On the fixed axle of a chain idler, this part keeps a ball bearing's inner ring at its distance from the side plate, one on each side of the wheel. From the wheel's middle plane, the inner ring ends at 12 mm and the plate's inner face lies at 25 mm; the axle is 15 mm across up to 14 mm and 14.8 mm beyond, the inner ring is 21.4 mm across its face and the turning outer ring begins just outside that, while the plate has a slot 15.2 mm wide along which axle, bearing and this part shift when the chain is tensioned. The whole stack needs 0.3 mm of end play, side push from the chain stays under 50 N, the part itself doesn't rotate, and 240 are used a year.

This is a plain distance ring, so it is turned from 6061 bar, parted off and faced to length in one short job.

The space from ring to plate is 13 mm. Half of the 0.3 mm end play belongs to each side, which makes the sleeve 12.85 mm long. The 15.2 mm bore slips over the 15 mm bearing seat, part of which it covers.

The outside is 20 mm. That bears on the inner ring and stays inside its 21.4 mm edge, so the sleeve can't rub on the turning outer ring. At the plate the slot takes away the middle, and only two segments above and below it bear, about 43 mm² together. With 50 N that is 1.2 MPa, which aluminium carries easily, even while the axle is shifted along the slot.

CAD program (CadQuery, mm):

```python
"""Idler sleeve."""

import cadquery as cq

PLATE_IN = 25
BEARING_W = 11
END_PLAY = 0.3


def make_idler_sleeve():
    """Between a bearing's inner ring and the side plate"""
    start = BEARING_W + 1
    end = PLATE_IN - END_PLAY / 2
    return (
        cq.Workplane("XZ", origin=(0, start, 0))
        .circle(10)
        .circle(7.6)
        .extrude(-(end - start))
    )


result = make_idler_sleeve()
```
